The rear wall of the suction channel in a floor scrubber's curved squeegee; the rear rubber blade is fixed to it. Radii are from the squeegee's swing axis, heights from the floor.

- The channel's clear space ends at radius 262. The wall follows it for 83° to each side of dead aft.
- Top plate: underside at height 36, stainless.
- Blade: rubber, 3 mm thick, height 0 to 35, on the wall's rear face. Holes at height 26, every 26° from −78° to 78°.
- Clamp: a 1 mm band behind the blade, with M4 × 8 screws from the rear. Nothing may stick into the channel, where hair would catch.
- The blade must be free to bend over at least its lowest 14 mm.
- Suction of about 3 kPa; dirty water; bare hands when blades are changed.
- 400 a year.

The screws set the thickness. An 8 mm screw passes 1 mm of band and 3 mm of rubber, which leaves 4 mm. In a 4 mm wall its tip ends flush with the channel and has over five turns of M4 thread, so no nuts are needed inside. That holds only until the screw is tightened: if it squeezes the rubber by a tenth, its tip stands 0.3 mm into the channel, where hair would catch. So the clamp's designer is asked for an M4 washer, 0.8 mm thick, under each of the seven heads; the tip then ends 0.5 mm short of the channel and still has 3.5 mm, or five turns, of thread.

The rib runs from height 16 to 36. That leaves the blade's lower part free and puts the screw holes at mid-height. Suction on it is about 0.003 × 20 × 765 = 46 N spread over the whole arc, so once welded to the plate it is far stiffer than it needs to be.

It is cut flat from 304 by laser, about 765 mm long, and rolled to an inner radius of 262 mm. One rolled strip gives the blade an even curve, where short straight pieces would leave kinks that let water through.

All outer edges are broken by 0.25 mm on a brush wheel for the hands that change blades. The threads are tapped after rolling, which would distort them.

The model, in FreeCAD:

```python
"""Rear rib."""

import FreeCAD as App
import Part
from FreeCAD import Vector

SQUEEGEE_ARC = 166
SQUEEGEE_TOP = 40
SQUEEGEE_SHEET = 4
CHANNEL = (246, 262)
RIB_Z = (16, SQUEEGEE_TOP - SQUEEGEE_SHEET)
EDGE_BREAK = 0.25  # on plate, ribs and bands, which are handled whenever the blades are rinsed or changed
BLADE_SCREWS, BLADE_SCREW_Z = range(-78, 79, 26), 26

REAR_RIB = CHANNEL[1]
inner = REAR_RIB
thick = SQUEEGEE_SHEET
heights = RIB_Z
hole = 4

origin = Vector(0, 0, 0)
up = Vector(0, 0, 1)
base = Vector(0, 0, heights[0])
height = heights[1] - heights[0]

sector = Part.makeCylinder(inner + thick, height, base, up, SQUEEGEE_ARC)
sector = sector.rotated(origin, up, 90 - SQUEEGEE_ARC / 2)
part = sector.cut(Part.makeCylinder(inner, height, base, up))
part = part.makeChamfer(EDGE_BREAK, part.Edges)

screw = Part.makeCylinder(hole / 2, 12, Vector(0, inner - 6, BLADE_SCREW_Z), Vector(0, 1, 0))
part = part.cut([screw.rotated(origin, up, angle) for angle in BLADE_SCREWS])

result = part
Part.show(result)
```
